- Wall across a vacuum pump's housing that keeps the air a fan draws in apart from the air it blows out.
- Datum, in mm: shaft axis, x sideways, y up.
- It lies on four posts with M5 threads at (±64, ±36).
- The fan, 110 diameter, turns 2 behind it at 1,440 rpm and must be fed near its middle. A coupling of 52 diameter turns in the opening, and is already on the shaft when the wall is fitted.
- Edges of the housing's room in this plane: side covers at x ±82.5; floor at y −58 out to x ±39, sloping down to −68 at x ±58 and level beyond; roof at y 110 in the middle, and at 90 beyond x ±65.
- Two bosses hang from the roof to y 57, between x 20 and about 66 on each side, lower corners of 16 radius.
- Air of 15 to 40 °C.
- Make 3,000 a year.

Without this wall the fan would draw its own warm air back in. The wall carries almost nothing: at a tip speed of 8.3 m/s the fan makes at most about 1.23 × 8.3² = 85 Pa, in air of 15 °C, which is under 2 N on the whole sheet. Flat 1.5 mm aluminium is enough, and laser cutting follows the housing's irregular outline without a tool.

The edge stays about 0.6 mm from the cast walls and bosses and 0.5 mm from the side covers. That lets the sheet drop in past rough castings and leaves only a thin slit for air to leak back. Between the two bosses a tongue runs up to the roof, because that gap would otherwise join the two sides.

The eye is 76 mm wide. It passes over the 52 mm coupling in assembly, and leaves a ring of π / 4 × (76² − 52²) = 2,400 mm² for the air. It still covers the outer 17 mm of the fan's radius, where the air is thrown out. The four screw holes are 5.5 mm.

The part in build123d (millimetres):

```python
"""Fan shroud. Parts the fan's suction from its discharge: air comes in through the eye, and leaves by slits under the housing's side covers."""

from build123d import *

Z = Vector(0, 0, 1)
CENTRE = [(0, 0)]
CLEAR_M5 = 5.5
HALF_W = 84
TOP = 119
BOTTOM = -95
RAIL = -98
COVER_T = 1.5
SIDE = HALF_W - COVER_T
SHROUD_T, SHROUD_EYE_D, SHROUD_POSTS = 1.5, 76, [(x, y) for x in (-64, 64) for y in (-36, 36)]


def at(points, z):
    return [(x, y, z) for x, y in points]


def outline(*corners):
    """A face from corners (x, y) or (x, y, radius)."""
    turn = sum(a[0] * b[1] - a[1] * b[0] for a, b in zip(corners, corners[1:] + corners[:1]))
    with BuildSketch() as sketch:
        Polygon(*[c[:2] for c in corners[::1 if turn > 0 else -1]], align=None)
        for r in sorted({c[2] for c in corners if len(c) > 2}):
            fillet([v for v in sketch.vertices() if any(c[2:] == (r,) and abs(v.X - c[0]) + abs(v.Y - c[1]) < 1e-4 for c in corners)], r)
    return sketch.face()


def mirrored(corners):
    return [(-x, *rest) for x, *rest in reversed(corners)]


def symmetric(*half):
    """An outline from its right half."""
    return outline(*half, *mirrored(half))


def panel(x0, x1, y0, y1, r):
    return outline((x0, y0, r), (x1, y0, r), (x1, y1, r), (x0, y1, r))


def cut(*solids):
    add(list(solids), mode=Mode.SUBTRACT)


def holes(mouths, out, d, depth):
    cut(*[Solid.make_cylinder(d / 2, depth, Plane(mouth, z_dir=-out)) for mouth in mouths])


def grown(face, by):
    return Face(face.outer_wire().offset_2d(by))


def housing_sections():
    """The housing's roof, floor and two bosses, as cast at its front wall. Their draft makes them 1 mm smaller all round where the sheet lies."""
    wide, high = SIDE + 3, TOP + 3
    upper = symmetric((71, high, 5), (wide, high - 14.5, 5), (wide, 89, 4), (64, 89, 4), (64, 109, 4))
    lower = symmetric((50, BOTTOM, 2), (52, RAIL - 3, 3), (72, RAIL - 3, 3), (73, BOTTOM + 1, 2), (wide, -84, 5), (wide, -67, 4), (58, -67, 6), (39, -57, 12))
    return [upper, lower, *[outline((s * 19, 116), (s * 19, 56, 17), (s * 67, 56, 17), (s * 71, 116)) for s in (-1, 1)]]


def shroud_outline():
    """The housing's room at the shroud. Sections taken 0.4 mm smaller, where the draft takes off 1 mm, leave 0.6 mm to spare at the castings; at the side covers it is 0.5 mm."""
    room = panel(0.5 - SIDE, SIDE - 0.5, -80, TOP - 5, 1).cut(*[grown(section, -0.4) for section in housing_sections()])
    return room.faces().sort_by(SortBy.AREA)[-1]


with BuildPart() as shroud:
    extrude(shroud_outline(), SHROUD_T, dir=Z)
    holes(at(CENTRE, 0), -Z, SHROUD_EYE_D, SHROUD_T)
    holes(at(SHROUD_POSTS, 0), -Z, CLEAR_M5, SHROUD_T)

result = shroud.part
```
